In a sweeper's suction line, a flange joins a hose connection to the flat front wall of the filter chamber, so that the hose can be taken off with its tube. With the air passage's axis as datum, the wall has a 106 mm opening and four M5 threads at 68 mm to either side and 42 mm up and down, and a steel tube of 110 mm outside and 106 mm inside diameter is welded to the flange's front. Litter passes at over 20 m/s, the hose may pull with 100 N at the tube's end, 40 mm out from the wall, and 200 flanges are wanted a year.

Litter must find no step to catch on, so the flange's bore is 106 mm, the same as the tube and the wall's opening.

The load is small: 100 N at 40 mm gives 4 N m over four screws. Flatness matters more, since the flange seals metal to metal and a tube is welded to one face. I choose 5 mm S235, which warps less under the weld than thin sheet.

The plate measures 156 × 136 mm with 10 mm corners. That leaves 13 mm above and below the tube for the weld and the sealing face, and 10 mm from the screw centres to the side edges. The 5.5 mm holes give the M5 screws a little play. They lie about 25 mm from the tube's wall, so a key reaches them past the weld.

It is a plain laser-cut blank with no second operation before welding.

The part in build123d (millimetres):

```python
"""Spigot flange."""

import math
from build123d import *

CUFF_D = 110
SPIGOT_SCREWS = [(a, b) for a in (-68, 68) for b in (-42, 42)]
SPIGOT_T = 5


def sin(degrees):
    return math.sin(math.radians(degrees))


def cos(degrees):
    return math.cos(math.radians(degrees))


def outline(*corners):
    """A face through corners (u, v) or (u, v, radius); a list of points among them is a spline."""
    runs = []
    for k, c in enumerate(corners):
        if isinstance(c, list):
            runs.append(Edge.make_spline([Vector(*p) for p in c]))
        elif len(c) == 2 or not c[2]:
            runs.append(Vector(*c[:2]))
        else:
            before, after = corners[k - 1], corners[(k + 1) % len(corners)]
            p = Vector(*c[:2])
            a, b = [(Vector(*(n[i] if isinstance(n, list) else n)[:2]) - p).normalized() for n, i in ((before, -1), (after, 0))]
            half = a.get_angle(b) / 2
            reach = c[2] * cos(half) / sin(half)
            runs.append(Edge.make_three_point_arc(p + a * reach, p + (a + b).normalized() * (c[2] / sin(half) - c[2]), p + b * reach))
    edges = []
    for run, following in zip(runs, runs[1:] + runs[:1]):
        a, b = run @ 1 if isinstance(run, Edge) else run, following @ 0 if isinstance(following, Edge) else following
        edges += [run] * isinstance(run, Edge) + ([Edge.make_line(a, b)] if (a - b).length > 1e-6 else [])
    face = Face(Wire(edges))
    return face if face.normal_at().Z > 0 else -face


def panel(u0, u1, v0, v1, radius=0):
    """A rectangle with round corners."""
    return outline((u0, v0, radius), (u1, v0, radius), (u1, v1, radius), (u0, v1, radius))


face = panel(-78, 78, -68, 68, 10)
thickness = SPIGOT_T
holes = [(5.5, SPIGOT_SCREWS), (CUFF_D - 4, [(0, 0)])]
windows = ()

with BuildPart() as part:
    with BuildSketch():
        add(face)
        for window in windows:
            add(window, mode=Mode.SUBTRACT)
        for d, centres in holes:
            with Locations(*centres):
                Circle(d / 2, mode=Mode.SUBTRACT)
    extrude(amount=thickness)

result = part.part
```
